- Joins a robot's forearm tube to the reducer that rolls it, and clamps the inner ring of the bearing that carries the forearm.
- Heights run from the reducer's output face. A loose 6 mm spacer lies on that face, then a 70 x 100 x 13 crossed roller bearing.
- Reducer: eight M4 threads on a 56 mm circle.
- A fixed retainer, 91 mm inside, lies from 19 to 22. Its screw heads reach up to 25 and in to a diameter of 100.5.
- The tube's end face lies at 31, with a 68 mm spigot 3 long, eight 6.6 mm holes on an 86 mm circle, and a 4 mm hole at radius 45, midway between two of them, for a locating pin, 10 long.
- Leads pass through the middle and need 17 mm.
- Peak roll torque 73 N m; tilt 260 N m.
- 300 a year.

Bearing seat, clamping shoulder and threads all sit in this short piece, so it is turned from C45; steel lets M6 threads only 8 mm deep carry the forearm. Under 260 N m of tilt the most loaded screw sees about 4 × 260 / (8 × 0.086) = 1.5 kN.

The 70 mm seat and its 78 mm shoulder are turned in one chucking, so the ring runs true. The seat is 12.8 mm long for a 13 mm ring. The hub therefore never touches the spacer, and the eight M4 screws clamp the ring. Their heads are sunk below the tube's face.

The flange is 98 mm across, which clears the retainer's screw heads, and starts at 23, 1 mm above the retainer. A 68 mm recess, 4 deep, centres the tube, and a blind 3.98 mm hole holds the pin. The 26 mm bore passes the leads. The finish is blackening.

CAD program (CadQuery, mm):

```python
"""Roll hub."""

import cadquery as cq

PRESS = 0.02  # on the seat of a bearing's tight ring
NIP = 0.2  # a clamped bearing ring stands so far out of its seat, more than its width may fall short
LEAD_IN = 0.5
LINK_DOWEL = (4, 10)  # ISO 8734; clocks the tube
DOWEL_SEAT = LINK_DOWEL[0] - PRESS  # the hole that holds it; the other is H7
J4_OUT_H = 34
J4_OUT_BOLTS = (56, 8, 22.5)  # pitch circle, count, start angle
NOSE_SEAT = -220
J4_SEAT = -180
NOSE_BEARING, NOSE_SHOULDERS = (70, 100, 13), (78, 91)
ROLL_HUB_X = J4_SEAT - J4_OUT_H
ROLL_HUB_D, ROLL_HUB_NECK, ROLL_HUB_L, ROLL_HUB_SPIGOT = 98, 23, 31, 68
ROLL_SPACER_T, ROLL_WAY = ROLL_HUB_X - NOSE_SEAT, 26
ROLL_HUB_SHOULDER = ROLL_SPACER_T + NOSE_BEARING[2]
COLLAR_BOLTS = (86, 8, 22.5)
COLLAR_DOWEL = (-45, 0)

seat_r = (NOSE_BEARING[0] + PRESS / 2) / 2
shoulder_r = NOSE_SHOULDERS[0] / 2
hub_r = ROLL_HUB_D / 2
way_r = ROLL_WAY / 2
spigot_r = ROLL_HUB_SPIGOT / 2
low = ROLL_SPACER_T + NIP
spigot_floor = ROLL_HUB_L - 4

# corners (radius, level): up the outside, then down the inside
profile = [
    (seat_r - LEAD_IN, low),
    (seat_r, low + LEAD_IN),
    (seat_r, ROLL_HUB_SHOULDER),
    (shoulder_r, ROLL_HUB_SHOULDER),
    (shoulder_r, ROLL_HUB_NECK),
    (hub_r, ROLL_HUB_NECK),
    (hub_r, ROLL_HUB_L - LEAD_IN),
    (hub_r - LEAD_IN, ROLL_HUB_L),
    (spigot_r + LEAD_IN, ROLL_HUB_L),
    (spigot_r, ROLL_HUB_L - LEAD_IN),
    (spigot_r, spigot_floor),
    (way_r, spigot_floor),
    (way_r, low + LEAD_IN),
    (way_r + LEAD_IN, low),
]

hub = cq.Workplane("XZ").polyline(profile).close().revolve(360, (0, 0), (0, 1))

# output: screw heads sit at level 17
pcd, count, start = J4_OUT_BOLTS
hub = (
    hub.copyWorkplane(cq.Workplane("XY", origin=(0, 0, 17 + 11)))
    .polarArray(pcd / 2, start, 360, count)
    .cboreHole(4.5, 8, 11)
)

# collar: tapped through
pcd, count, start = COLLAR_BOLTS
hub = (
    hub.copyWorkplane(cq.Workplane("XY", origin=(0, 0, ROLL_HUB_L)))
    .polarArray(pcd / 2, start, 360, count)
    .hole(6)
)

# dowel: drilled 1 deeper than it is reamed
hub = (
    hub.copyWorkplane(cq.Workplane("XY", origin=(0, 0, ROLL_HUB_L)))
    .pushPoints([COLLAR_DOWEL])
    .hole(DOWEL_SEAT, LINK_DOWEL[1] / 2)
    .pushPoints([COLLAR_DOWEL])
    .hole(round(DOWEL_SEAT - 0.2, 1), LINK_DOWEL[1] / 2 + 1)
)

result = hub
```
